This shelf is the ceiling of a clean bench's work space and of the 300 Pa air chamber behind it. Datum: middle of the body's front, shelf underside; x right, y back, z up, in mm. 400 a year.

- Side walls: inner faces x ±898.8; front returns reach in to ±850, rear returns to ±875. Body depth 747.
- Two 4.4 kg blowers on top: outlets 232 × 102 at (±437, 665), M4 pattern 254 × 126.
- Back panels: M4 at x 0, ±296, ±592, z 12.5 and 37.5.
- Lamps below, down to z −37, hidden from the user: M4 at (±400, 45) and (±400, 80).
- 20 mm cable grommets: (630, 45), (630, 80), (875, 31).
- UV fitting on top: M4 at (±470, 135); its 11 × 28 holders pass down at (±453, 135).
- Upright rods, M4 from below: (±250, 60). Pressure tap M5: (150, 640).

The shelf must join the side walls, carry two blowers and hide the lamps. I make it from one 1.2 mm DC01 sheet, laser-cut and folded, because every hole then comes from one cutting program and the flanges give both stiffness and weld laps.

- The side flanges turn up 25 mm against the walls.
- The front flange turns down 80 mm, 43 mm below the lamps. At 1,699.6 mm long it drops between the front returns. The shelf is 1,330 mm above the floor and the worktop 740, so a seated user's eyes are about 1,200 up (z −130) and 300 in front; under a 43 mm flange their sight line would pass 17 mm above the rear lamp's underside. 80 mm hides both lamps from eyes as low as 1,150 mm and as near as 200. It leaves 510 mm above the worktop, so I ask assembly to lean the 531 mm high side panes and their strips on the way in: at 25° a pane stands 483 mm high.
- The rear flange turns up 50 mm, enough for both rows of back-panel screws, and fits between the rear returns.

Threads cut in 1.2 mm sheet would hold under two turns of M4, so 24 holes of 5.4 mm take clinch nuts, and one of 6.4 mm takes the M5 nut. The blower openings match the outlets exactly. The UV holders get 14 × 30 mm cut-outs, 1 mm or more clear all round.

The model, in build123d:

```python
"""Deck. Ceiling of the work zone; its front flange shades the lamps, its rear carries the blowers."""

from build123d import *

WIDTH, DEPTH, HEIGHT = 1800, 747, 2040
T = 1.2
LIP = 25
BEND_R = 2                                 # inside radius of the bends
BEND = BEND_R + T
BASE_Z, WORK_Z = 670, 740
HEADER_H = 80                              # front flange, hides the lamps from a seated user
DECK_Z, BULKHEAD_Y = 1330, 200
POST_W = 50
OUTER_X, INNER_X = WIDTH / 2, WIDTH / 2 - POST_W
COVER_D = 70
COVER_Z = 1305
TAB_Y = -28
TAB_UP = 7
HINGE_X = 865
STAY_X = 877
STAY_Z = (1875, 1500)
BACK_H = (HEIGHT - BASE_Z) / 2
BACK_PITCH = 296
BEARER_PITCH = 188
SEAL_GAP = 2
REVEAL_W = 402
REVEAL_H = 535
JAMB_W = 62
LEDGE_H = 35
WINDOW_Y, WINDOW_Z = JAMB_W + REVEAL_W / 2, DECK_Z - LEDGE_H - REVEAL_H / 2
GLASS = 5
PAD = 2
PANE_X = OUTER_X - SEAL_GAP - GLASS
SOCKET_Z = (970, 885)
SOCKET_PITCH = 38
FRAME_Y = 2 * WINDOW_Y
DIFFUSER_Z = 1041
PERF_PITCH = (12, 24)
PILLAR_DROP = 18
BLOWER_X = 437
BLOWER_Y = 665
OUTLET = (232, 102)
BLOWER_HOLES = (254, 126)
PREFILTER, PREFILTER_X, PREFILTER_Y = (620, 360, 15), 400, 460
OPENING = 430
SASH_Y = -6
SASH_H = 660
BELT_X = 600
SASH_TOP = WORK_Z + PAD + OPENING + SASH_H
TUBE_Z = 1940
WIND_R = 28
TUBE_Y = SASH_Y + WIND_R
BRACKET_X = 830
WEIGHT_Z = 1410
ROD_AT = [(-250, 10), (250, 10)]
ROCKER_X = 455
INLET_Y = 670
INLET_Z = 1738
RELAY_X = 470
RELAY_Z = 1640
TERMINAL_X = {"fan 1": -120, "fan 2": -95, "UV": -49, "LED 1": -26, "LED 2": -5, "socket": 36, "motor": 67, "mains": 119}
SHUT_AT = (-128, 52)
KEY_LINK_AT = (22, 38)
LED_L, LED_Y, CLIP_X, UV_L, UV_Y = 1170, (45, 80), 400, 894.6, 135
SENSOR_X = 150
SENSOR_Z = 1500
TAP_Y = 640
SWITCH_X = -BELT_X - 58
SWITCH_Y = 28
SWITCH_Z = SASH_TOP - OPENING - 4.5
SQUARE = 40
LEG_X = OUTER_X - SQUARE / 2
FIXING_PITCH = 500
CLINCH_HOLE = {3: 4.2, 4: 5.4, 5: 6.4, 6: 8.7}
SCREW_HOLE, GROMMET_HOLE, BARB_HOLE = 5, 20, 6.4
SIDES = (1, -1)
UP, DOWN, FRONT, REAR, RIGHT, LEFT = (0, 0, 1), (0, 0, -1), (0, -1, 0), (0, 1, 0), (1, 0, 0), (-1, 0, 0)


def site(x, y, z, way):
    """A place whose z axis points along way."""
    return Location(Plane((x, y, z), x_dir=(0, way[0], 0) if way[0] else RIGHT, z_dir=way))


def spread(places, points):
    return [place * Pos(*point) for place in places for point in points]


def lift(places, height):
    return spread(places, [(0, 0, height)])


def corners(dx, dy):
    return [(i * dx / 2, j * dy / 2) for i in SIDES for j in SIDES]


DECK_AT = Pos(0, 0, DECK_Z)
HANDS = [Rot(0, 0, 0), Rot(0, 180, 0)]     # a right-hand piece, turned over, serves on the left
TURNS = [Rot(0, 0, 0), Rot(0, 0, 180)]
TABS = [Pos(0, TAB_Y, COVER_Z + TAB_UP) * turn * Pos(INNER_X + T, 0, 0) for turn in TURNS]
COVER_SCREWS = [tab * site(-18, 0, -TAB_UP, DOWN) for tab in TABS]
HINGES, LEAF_HOLES = [Pos(i * HINGE_X, 0, HEIGHT) for i in (-1, 0, 1)], [(-20, 20), (20, 20)]
COVER_LEAVES = [hinge * TURNS[1] for hinge in HINGES]
STAY_FEET, STAY_HOLES = [site(s * STAY_X, 0, STAY_Z[0], FRONT) for s in SIDES], [(-12, 0), (12, 0)]
WALLS = [Pos(0, WINDOW_Y, WINDOW_Z) * turn for turn in TURNS]
JAMBS = [wall * Rot(a, 0, 0) * Pos(INNER_X, -REVEAL_W / 2, 0) for wall in WALLS for a in (0, 180)]
STRIPS = spread(JAMBS, [(PANE_X - SEAL_GAP - INNER_X, 0, 0)])
BACKS = [site(0, DEPTH, BASE_Z + BACK_H * (i + 0.5), REAR) for i in range(2)]
BLOWERS = [Pos(s * BLOWER_X, BLOWER_Y, DECK_Z + T) for s in (-1, 1)]
GRILLES = [Pos(s * PREFILTER_X, PREFILTER_Y, HEIGHT) for s in SIDES]
DIFFUSER_AT = site(0, FRAME_Y - T, DIFFUSER_Z, FRONT)
PILLARS = [DIFFUSER_AT * Pos(0, -PILLAR_DROP) * turn * Pos(i * PERF_PITCH[0], j * PERF_PITCH[1]) * Rot(0, 0, 0 if j else -90)
           for turn in TURNS for i, j in [(-68, 10), (0, 10), (68, 10), (69, 0)]]
BRACKETS = [Pos(0, TUBE_Y, TUBE_Z) * hand * Pos(BRACKET_X, 0, 0) for hand in HANDS]
WEIGHT_AT = Pos(0, TUBE_Y + WIND_R, WEIGHT_Z)
BUSHES = spread([WEIGHT_AT], ROD_AT)
RODS = lift(BUSHES, DECK_Z + T - WEIGHT_Z)
INLET_AT = site(OUTER_X, INLET_Y, INLET_Z, RIGHT)
SOCKETS = [site(INNER_X, JAMB_W / 2, z, LEFT) for z in SOCKET_Z]
LEDS = [site(0, y, DECK_Z, DOWN) for y in LED_Y]
UV_AT = Pos(0, UV_Y, DECK_Z + T)
SWITCH_AT = site(SWITCH_X, SWITCH_Y, SWITCH_Z, FRONT)
SENSOR_AT, SENSOR_HOLES, TAP_AT = site(SENSOR_X, BULKHEAD_Y, SENSOR_Z, FRONT), [(-26, 0), (26, 0)], Pos(SENSOR_X, TAP_Y, DECK_Z + T)
SENSOR_SCREWS = spread([SENSOR_AT], SENSOR_HOLES)
INLET_HOLES, SWITCH_HOLES = [(-20, 0), (20, 0)], [(-11.1, 5.15), (11.1, -5.15)]
INLET_SCREWS, SWITCH_SCREWS = spread([INLET_AT], INLET_HOLES), spread([SWITCH_AT], SWITCH_HOLES)
FIXINGS = [site(x, DEPTH / 2 + y, BASE_Z, DOWN) for x, y in corners(2 * LEG_X, FIXING_PITCH)]
BACK_HOLES = [(i * BACK_PITCH, j * (BACK_H - LIP) / 2) for i in range(-3, 4) for j in (-1, 0, 1) if j or abs(i) == 3]
GRILLE_HOLES = corners(PREFILTER[0] - 120, PREFILTER[1] + 24)
UV_HOLES = [(s * 470, 0) for s in SIDES]
STRIP_SCREWS = [site(-13, 0, z, REAR) for z in (-200, 0, 200)]
BRACKET_SCREWS = [site(45, -TUBE_Y, s * 25, FRONT) for s in SIDES]
SCREWS = {
    "back": spread(BACKS, BACK_HOLES),
    "grille": spread(GRILLES, GRILLE_HOLES),
    "hinge": spread(HINGES, LEAF_HOLES),
    "leaf": spread(COVER_LEAVES, LEAF_HOLES),
    "stay": spread(STAY_FEET, STAY_HOLES),
    "blower": spread(BLOWERS, corners(*BLOWER_HOLES)),
    "clip": spread(LEDS, [(-CLIP_X, 0), (CLIP_X, 0)]),
    "UV": spread([UV_AT], UV_HOLES),
    "strip": [strip * screw for strip in STRIPS for screw in STRIP_SCREWS],
    "guide": [site(s * (INNER_X + 33), 0, DECK_Z + 40 + 210 * i, FRONT) for s in SIDES for i in range(3)],
    "stop": [site(s * (INNER_X + 10), 0, SASH_TOP + 10, FRONT) for s in SIDES],
    "bracket": [bracket * screw for bracket in BRACKETS for screw in BRACKET_SCREWS],
}
SOCKET_SCREWS = spread(SOCKETS, corners(SOCKET_PITCH, SOCKET_PITCH))


def back_row(z):
    return [p for p in SCREWS["back"] if abs(p.position.X) < INNER_X and abs(p.position.Z - z) < LIP]


def side_nuts(s):
    return [p for use in ("back", "guide", "stop", "bracket", "stay") for p in SCREWS[use] if s * p.position.X > INNER_X]


JAMB_NAMES = ["Socket jamb-1", "Jamb-1", "Jamb-2", "Jamb-3"]
NUTS = {
    3: {"Right side-1": INLET_SCREWS, "Switch bracket-1": SWITCH_SCREWS, "Socket jamb-1": SOCKET_SCREWS, "Bulkhead-1": SENSOR_SCREWS},
    4: {"Right side-1": side_nuts(1), "Left side-1": side_nuts(-1), "Floor pan-1": back_row(BASE_Z),
        "Deck-1": back_row(DECK_Z + LIP) + SCREWS["blower"] + SCREWS["clip"] + SCREWS["UV"],
        "Roof-1": back_row(HEIGHT) + SCREWS["grille"] + SCREWS["hinge"],
        "Front cover-1": SCREWS["leaf"] + COVER_SCREWS,
        **{name: SCREWS["strip"][3 * i:3 * i + 3] for i, name in enumerate(JAMB_NAMES)}},
    5: {"Deck-1": [TAP_AT]},
    6: {"Floor pan-1": FIXINGS},
}
FEED_X, FEED_Z, LEAD_X, MAINS_X, LINK_X, FAN_LEAD_Z = 760, 1570, LED_L / 2 + 45, 700, 290, 1400
DROP_X = {load: RELAY_X + x for load, x in TERMINAL_X.items()}
GROMMETS = {
    "Bulkhead-1": [site(x, BULKHEAD_Y, z, FRONT) for x, z in [(FEED_X, FEED_Z), (DROP_X["fan 1"] - 5, FAN_LEAD_Z), (DROP_X["fan 2"] + 5, FAN_LEAD_Z)]],
    "Roof-1": [site(x, 0, HEIGHT - LIP, FRONT) for x in (MAINS_X, LINK_X)],
    "Deck-1": [Pos(x, y, DECK_Z + T) for x, y in [(LEAD_X, LED_Y[0]), (LEAD_X, LED_Y[1]), (INNER_X + 25, JAMB_W / 2)]],
}
EARTH_STUDS = [site(OUTER_X - T, INLET_Y - 50, INLET_Z + 40, LEFT), Pos(550, WINDOW_Y - BEARER_PITCH / 2, BASE_Z + T), site(ROCKER_X - 90, -45, HEIGHT - T, DOWN)]
STUDS = {"Right side-1": EARTH_STUDS[:1], "Floor pan-1": EARTH_STUDS[1:2], "Front cover-1": EARTH_STUDS[2:], "Filter frame-1": PILLARS}


def ties(host, along, *points):
    """Tie mounts on the inner face of a panel, each given by its two coordinates in that face."""
    normal, k, level = {"Bulkhead": (FRONT, 1, BULKHEAD_Y), "Deck": (UP, 2, DECK_Z + T), "Roof": (DOWN, 2, HEIGHT - T),
                        "Front cover": (REAR, 1, T - COVER_D), "Right side": (LEFT, 0, OUTER_X - T)}[host]
    return [(f"{host}-1", Location(Plane((*p[:k], level, *p[k:]), x_dir=Vector(along).cross(Vector(normal)), z_dir=normal))) for p in points]


def under_top(x):
    return [("Front cover-1", place) for _, place in ties("Roof", LEFT, (x, -48))]


def drop(load):
    return ties("Bulkhead", DOWN, (DROP_X[load], 1505))


def over_top(x):
    return ties("Bulkhead", UP, (x, 1880)) + ties("Roof", FRONT, (x, 90))


ROUTES = {
    "fan 1": drop("fan 1") + ties("Deck", LEFT, (220, 320), (-40, 320), (-300, 320)),
    "fan 2": drop("fan 2") + ties("Deck", REAR, (400, 340)),
    "UV": drop("UV"),
    "LED 1": drop("LED 1") + ties("Bulkhead", RIGHT, (510, 1375)),
    "LED 2": drop("LED 2") + ties("Bulkhead", RIGHT, (550, 1400)),
    "socket": drop("socket") + ties("Bulkhead", RIGHT, (620, 1430), (800, 1430)) + ties("Deck", FRONT, (870, 120)),
    "motor": drop("motor") + ties("Bulkhead", RIGHT, (680, 1455)) + ties("Bulkhead", UP, (818, 1580), (818, 1850)),
    "mains": ties("Bulkhead", RIGHT, (635, 1520)) + ties("Bulkhead", UP, (MAINS_X, 1660)) + over_top(MAINS_X)
    + ties("Right side", REAR, (340, INLET_Z), (520, INLET_Z)) + under_top(ROCKER_X + 70) + ties("Front cover", DOWN, (ROCKER_X, 1850), (ROCKER_X, 1580)),
    "link": over_top(LINK_X) + under_top(130) + ties("Front cover", DOWN, (KEY_LINK_AT[0], 1830), (KEY_LINK_AT[0], 1570)),
    "air": ties("Bulkhead", LEFT, (235, RELAY_Z)),
    "shut": ties("Bulkhead", LEFT, *[(x, RELAY_Z + SHUT_AT[1]) for x in (240, -60, -360)]) + ties("Bulkhead", DOWN, (-560, 1480)) + ties("Deck", FRONT, (-560, 80)),
}
MOUNTS = [mount for route in ROUTES.values() for mount in route]      # those that hang overhead are pushed into holes, the others stuck on
TIES, HUNG_TIES = [{host: [p for on, p in MOUNTS if on == host and (p.position.Z > HEIGHT - LIP) == hung] for host, _ in MOUNTS} for hung in (False, True)]


def folded(plane, points, start, end, t=T, radii=None):
    """Sheet that lies left of a polyline in plane, from start to end along the normal."""
    path = [Vector(p) for p in points]
    lefts = [Vector(UP).cross(b - a).normalized() for a, b in zip(path, path[1:])]
    inner = [p + (m + n) * t / (1 + m.dot(n)) for p, m, n in zip(path, lefts[:1] + lefts, lefts + lefts[-1:])]
    middle = plane.offset((start + end) / 2)
    with BuildPart() as sheet:
        with BuildSketch(middle):
            Polygon(*path, *inner[::-1], align=None)
        extrude(amount=(end - start) / 2, both=True)
        for n, r in enumerate(radii or [max(BEND_R, t)] * (len(path) - 2), 1):
            hollow, ridge = (inner[n], path[n]) if lefts[n - 1].cross(lefts[n]).Z > 0 else (path[n], inner[n])
            for corner, radius in ((hollow, r), (ridge, r + t)):
                fillet(sheet.edges().sort_by_distance(middle.from_local_coords(corner))[0], radius)
    return sheet.part


def pierce(at, places, size):
    """Holes (a diameter) or cut-outs (width, height) at places of the product, in the piece that stands at at."""
    with Locations(*[at.inverse() * place for place in places]):
        if isinstance(size, tuple):
            Box(*size, 8, mode=Mode.SUBTRACT)
        else:
            Cylinder(size / 2, 8, mode=Mode.SUBTRACT)


def fitting_holes(at, copy):
    for table, d in [(NUTS[m], CLINCH_HOLE[m]) for m in NUTS] + [(STUDS, 4), (GROMMETS, GROMMET_HOLE), (HUNG_TIES, BARB_HOLE)]:
        if table.get(copy):
            pierce(at, table[copy], d)


def pan(front, rear):
    """A shelf between the sides, flanged all round; front and rear are the heights of those flanges."""
    x, y = OUTER_X - T, 0 if front > 0 else T
    with BuildPart() as shelf:
        add(folded(Plane.XZ, [(-x, LIP), (-x, 0), (x, 0), (x, LIP)], BEND + 0.4 - DEPTH, -BEND))
        add(folded(Plane.YZ, [(y, front), (y, 0), (LIP, 0)], 0.2 - INNER_X, INNER_X - 0.2))
        add(folded(Plane.YZ, [(DEPTH - LIP, 0), (DEPTH, 0), (DEPTH, rear)], LIP + 0.2 - OUTER_X, OUTER_X - LIP - 0.2))
    return shelf.part


with BuildPart() as deck:
    add(pan(-HEADER_H, 2 * LIP))
    pierce(DECK_AT, BLOWERS, OUTLET)
    pierce(DECK_AT, RODS, SCREW_HOLE)
    pierce(DECK_AT, spread([UV_AT], [(s * (UV_L / 2 + 6), 0) for s in SIDES]), (14, 30))
    fitting_holes(DECK_AT, "Deck-1")

result = deck.part
```
